The ABS half-shells of a tall tower need holding to the frame beside their vertical seam, without screws that show. Take the seam's ridge on the outside as datum. At 37 mm from it the 3 mm shell's outer face lies 3 mm back, and at 72 mm it lies 7.7 mm back. A standoff on the frame ends in a flat foot, 9.2 mm wide and 14.2 mm high, 18 mm behind the ridge, with an upright slot of 5.8 by 10.8 mm. Through it, 46 mm from the seam, comes an M4 shoulder screw with 6 mm of thread. Shell and frame slide up to 2.5 mm past each other as temperatures change, and a hand may press the shell with 200 N. 2,000 pieces a year.

This piece fills the wedge between a sloping shell and a flat foot, and gives the screw a thread. ABS matches the shell, so it bonds well and grows with it. Since the shape is the same at every height, it is routed from 12 mm plate: the cut gives both the shell's curve and the flat seat, and only one hole is drilled, in the edge.

The hole is 5 mm wide and 8.5 mm deep for an M4 insert 6 mm long. The pad is about 11 mm deep there, so some 2 mm stay closed behind it and nothing marks the shell. It is 35 mm long, mostly on the side away from the seam, for a bond of about 420 mm².

At 200 N the standoff's rim bears on roughly 48 mm² beside its slot: 4 MPa, which ABS takes easily.

The part in build123d (millimetres):

```python
"""Seam pad.

x runs from the seam along the ridged aisle face, y inward to the shelf face, z up from the pad's middle.
The ridge, the brief's datum, lies at x = 0, y = 128.
"""

from math import radians, tan
from build123d import *

WALL = 3  # formed covers
BOND = 0.1  # glue line
TOWER_X = -20
TOWER_Y0, TOWER_Y1, TOWER_CORNER_Y = 128, 300, 147
TOWER_HALF, TOWER_TAPER = 128, 8  # half length at the aisle corners; the end faces spread toward the shelf
TOWER_R0 = 26
TOWER_R1 = 12
FACE_DRAFT = 2  # the shelf face is a shallow roof, so that each half leaves its tool
SEAM_PAD = dict(x=(37, 72), y=146, screw=46, hole=8.5)  # holds a shell's aisle wall to a standoff of the frame
TOWER_BLOCK_T = 12


def slope(angle):
    return tan(radians(angle))


def tower_half(y):
    return TOWER_HALF + (y - TOWER_CORNER_Y) * slope(TOWER_TAPER)


def tower_plan(inset=0, z=0, reach=TOWER_Y1):
    """The tower's section: a bowed aisle face, ridged at the seam, and two spreading end faces."""
    with BuildSketch(Plane((TOWER_X, 0, z))) as s:
        with BuildLine():
            for end in (1, -1):
                ThreePointArc((0, TOWER_Y0), (end * TOWER_HALF / 2, TOWER_Y0 + 6.5), (end * TOWER_HALF, TOWER_CORNER_Y))
            Polyline((TOWER_HALF, TOWER_CORNER_Y), (tower_half(reach), reach), (0, reach + tower_half(reach) * slope(FACE_DRAFT)), (-tower_half(reach), reach), (-TOWER_HALF, TOWER_CORNER_Y))
        make_face()
        fillet(s.vertices().group_by(Axis.Y)[1], TOWER_R0)
        fillet(s.vertices().group_by(Axis.Y)[-2], TOWER_R1)
        if inset:
            offset(amount=-inset, kind=Kind.INTERSECTION)
    return s.sketch


UP = (0, 0, 1)
TO_SHELF = (0, 1, 0)
SEAM_PAD_HOLE = Plane((SEAM_PAD["screw"], SEAM_PAD["y"], 0), x_dir=UP, z_dir=TO_SHELF).location
HANGING = (Align.CENTER, Align.CENTER, Align.MAX)


def drill(places, d, depth):
    with Locations(*places):
        Cylinder(d / 2, depth, align=HANGING, mode=Mode.SUBTRACT)


def seam_pad_outline():
    x0, x1 = SEAM_PAD["x"]
    with BuildSketch() as s:
        add(Pos(-TOWER_X, 0) * tower_plan(WALL + BOND))
        with Locations((x0, SEAM_PAD["y"])):
            Rectangle(x1 - x0, 30, align=(Align.MIN, Align.MAX), mode=Mode.INTERSECT)
    return s.sketch


with BuildPart() as p:
    extrude(seam_pad_outline(), TOWER_BLOCK_T / 2, both=True)
    drill([SEAM_PAD_HOLE], 5, SEAM_PAD["hole"])

result = p.part
```
